- Upper half of the sleeve that pinches a motor mount on its arm tube.
- Datum: tube axis; lengths run inward from the motor's axis.
- Tube: 25 mm outside, 23 mm inside, ending at 40 mm.
- Mount body below: top face 0.4 mm under the axis; M2.5 threads at 69 and 38.5 mm, 17.5 mm to each side; locating holes 2.2 mm wide, 2.6 mm deep, at 63.8 mm, 15.3 mm to each side.
- Screws pull 200 N each. Their heads should sit level at 6.5 mm height; the outer-end pair at 38.5 mm also holds a 2 mm motor plate, the other pair has 0.5 mm washers.
- The motor, 56 mm across, stands at 6.5 mm height.
- Three 3.5 mm leads leave the tube toward it.
- Rotor thrust of 25 N lifts the motor.
- Damp, outdoors; 12,000 a year.

The grip must survive damp, so the resin is PBT-GF30, which takes up little water. The number justifies a mould.

The cap stops 0.4 mm above the tube's axis. With the body's face that leaves a 0.8 mm gap, so four screws at 200 N press on the tube and hold 4 x 200 x 2 x 0.2 = 320 N. Thrust adds only 25 x 40 / 37 = 27 N at the sleeve's mouth.

Two ears stand 6 mm high for the washers and two 4.5 mm for the motor plate, so all heads lie level. They run into the wall as gussets. Two 2 mm pegs locate the cap and end 1 mm above the bottom of their holes, so they never carry the pinch.

Inside, pockets between 1.4 mm ribs keep the 3 mm crown down to 2 mm. A 1 mm shoulder stops the tube, and an 8 mm throat passes the 7.5 mm bundle of leads. The sleeve ends 30 mm from the motor's axis, 2 mm clear of the motor.

CAD program (CadQuery, mm):

```python
"""Mount cap. x starts at the motor's axis and points outward, so the brief's lengths are negative here; z points up from the tube's axis."""

import math
import cadquery as cq

MOTOR_R = 580
SHEET = 2  # the motor plate's thickness
DRAFT = 1
WASHER_T = 0.5
TUBE_D, TUBE_L = 25, 495
TUBE_BORE = 23
TUBE_ROOT = 45  # the tube's inner end, measured like MOTOR_R from the frame's centre
LEAD_IN = 0.5
POST_CHAMFER = 0.3
WALL = 2
PINCH = 0.4  # body and cap each stop this short of the tube's axis
SLEEVE_MOUTH, SLEEVE_SHOULDER, SLEEVE_END = -77, -36, -30
SLEEVE_W, SLEEVE_END_W, SLEEVE_TOP_W = 29, 18, 17
SLEEVE_SIDE_H, SLEEVE_H = 8, 15.5
SLEEVE_BROW = -38
MOUTH_CHAMFER = (4, 2)
MOUTH_R = TUBE_D / 2 + LEAD_IN
TUBE_STOP = TUBE_ROOT + TUBE_L - MOTOR_R
THROAT_D = 8  # where the leads leave the sleeve
RELIEFS, RELIEF_X, RELIEF_L, SADDLE_RIB = 5, -58, 5.5, 1.2  # coring between the ribs that grip the tube
CAP_RELIEF_W = 20
EAR_X, HORN_X, EAR_Y, EAR_R = -69, -38.5, 17.5, 4.1
EAR_FLANKS = ((SLEEVE_MOUTH, SLEEVE_W / 2), (-58, SLEEVE_W / 2))  # where the ears run out into the sleeve's wall
HORN_FLANKS = ((-50, SLEEVE_W / 2), (SLEEVE_END, SLEEVE_END_W / 2))
PEG = (-63.8, 15.3)
PEG_D = 2
PEG_L = 2.4
PEGS = [(PEG[0], side * PEG[1]) for side in (1, -1)]
MOUNT_SCREWS = [(x, side * EAR_Y) for x in (EAR_X, HORN_X) for side in (1, -1)]
MOUNT_HOLE = 2.8
TRAY_TOP = 4.5
MOTOR_FACE = TRAY_TOP + SHEET
EAR_TOP = MOTOR_FACE - WASHER_T  # the cap's ears at the mouth: all four heads lie level


def mirrored(side):
    """The corners of an outline that is symmetric about x, from those on its +y side."""
    return [*side, *[(x, -y) for x, y in reversed(side) if y]]


def draft_over(height):
    return abs(height) * math.tan(math.radians(DRAFT))


def facet(a, b, c, inset=0):
    """The plane through three corners, its normal away from the mount's axis."""
    a, b, c = cq.Vector(*a), cq.Vector(*b), cq.Vector(*c)
    normal = (b - a).cross(c - a).normalized()
    normal = normal * math.copysign(1, normal.z)
    return cq.Plane(origin=a - normal * inset, normal=normal)


def trim(body, plane):
    """Cut away all that lies above the plane."""
    return body.cut(cq.Workplane(plane).rect(200, 200).extrude(100))


SLEEVE_PLAN = mirrored([(SLEEVE_END, SLEEVE_END_W / 2), (SLEEVE_SHOULDER, SLEEVE_W / 2), (SLEEVE_MOUTH, SLEEVE_W / 2)])


def sleeve_bevel(side, inset=0):
    y = side * SLEEVE_W / 2
    return facet((SLEEVE_MOUTH, y, SLEEVE_SIDE_H), (SLEEVE_END, y, SLEEVE_SIDE_H), (SLEEVE_BROW, side * SLEEVE_TOP_W / 2, SLEEVE_H), inset)


def ear_pair(x, back, front, top):
    """Two opposite ears at x. Their flanks run out into the sleeve's wall at back and front, and gusset them."""
    def touch(root, way):
        dx, dy = root[0] - x, root[1] - EAR_Y
        angle = math.atan2(dy, dx) + way * math.acos(EAR_R / math.hypot(dx, dy))
        return x + EAR_R * math.cos(angle), EAR_Y + EAR_R * math.sin(angle)

    rear, fore = touch(back, -1), touch(front, 1)
    return (
        cq.Workplane("XY", origin=(0, 0, PINCH))
        .moveTo(*front)
        .lineTo(*fore)
        .threePointArc((x, EAR_Y + EAR_R), rear)
        .lineTo(*back)
        .lineTo(back[0], -back[1])
        .lineTo(rear[0], -rear[1])
        .threePointArc((x, -EAR_Y - EAR_R), (fore[0], -fore[1]))
        .lineTo(front[0], -front[1])
        .close()
        .extrude(top - PINCH, taper=DRAFT)
    )


def sleeve_half(ear_height):
    """The upper half of the eight-sided sleeve with its four ears, still solid."""
    y, top_y, end_y = SLEEVE_W / 2, SLEEVE_TOP_W / 2, SLEEVE_END_W / 2
    mouth_z, mouth_x = SLEEVE_H - MOUTH_CHAMFER[1], SLEEVE_MOUTH + MOUTH_CHAMFER[0]
    planes = [facet((SLEEVE_END, 0, MOTOR_FACE), (SLEEVE_END, end_y, MOTOR_FACE), (SLEEVE_BROW, 0, SLEEVE_H)),
              facet((SLEEVE_MOUTH, 0, mouth_z), (SLEEVE_MOUTH, y, mouth_z), (mouth_x, 0, SLEEVE_H))]
    for s in (1, -1):
        planes += [sleeve_bevel(s), facet((SLEEVE_END, s * end_y, MOTOR_FACE), (SLEEVE_SHOULDER, s * y, MOTOR_FACE), (SLEEVE_BROW - WALL, s * top_y, SLEEVE_H)),
                   facet((mouth_x, s * y, SLEEVE_SIDE_H), (mouth_x, s * top_y, SLEEVE_H), (SLEEVE_MOUTH, s * (top_y - LEAD_IN), mouth_z))]
    half = cq.Workplane("XY", origin=(0, 0, PINCH)).polyline(SLEEVE_PLAN).close().extrude(SLEEVE_H - PINCH, taper=DRAFT)
    for plane in planes:
        half = trim(half, plane)
    return half.union(ear_pair(EAR_X, *EAR_FLANKS, ear_height)).union(ear_pair(HORN_X, *HORN_FLANKS, TRAY_TOP))


def tube_seat(relief_w):
    """The sleeve's inside: lead-in, ribbed seat for a 25 mm tube, the tube's stop, and the throat for the motor's leads."""
    r = TUBE_D / 2
    coring = (
        cq.Workplane("XY", origin=(RELIEF_X, 0, 0))
        .rarray(RELIEF_L + SADDLE_RIB, 1, RELIEFS, 1)
        .rect(RELIEF_L, relief_w)
        .extrude(SLEEVE_H - WALL, taper=DRAFT / 2)
    )
    for side in (1, -1):
        coring = trim(coring, sleeve_bevel(side, WALL))
    return (
        cq.Workplane("XY")
        .polyline([(SLEEVE_MOUTH, 0), (SLEEVE_END, 0), (SLEEVE_END, THROAT_D / 2), (SLEEVE_BROW + LEAD_IN, TUBE_BORE / 2),
                   (TUBE_STOP, TUBE_BORE / 2), (TUBE_STOP, r), (SLEEVE_MOUTH + 2 * LEAD_IN, r), (SLEEVE_MOUTH, MOUTH_R)])
        .close()
        .revolve(360, (0, 0, 0), (1, 0, 0))
        .union(coring)
    )


def cap_holes():
    return (
        cq.Workplane("XY", origin=(0, 0, PINCH))
        .pushPoints(MOUNT_SCREWS)
        .circle(MOUNT_HOLE / 2 + draft_over(MOTOR_FACE) / 2)
        .extrude(EAR_TOP - PINCH, taper=DRAFT / 2)
    )


pegs = cq.Workplane("XY", origin=(0, 0, PINCH)).pushPoints(PEGS).circle(PEG_D / 2).extrude(-PEG_L)

result = (
    sleeve_half(EAR_TOP)
    .cut(tube_seat(CAP_RELIEF_W))
    .cut(cap_holes())
    .union(pegs)
    .faces("<Z")
    .edges()
    .chamfer(POST_CHAMFER)
)
```
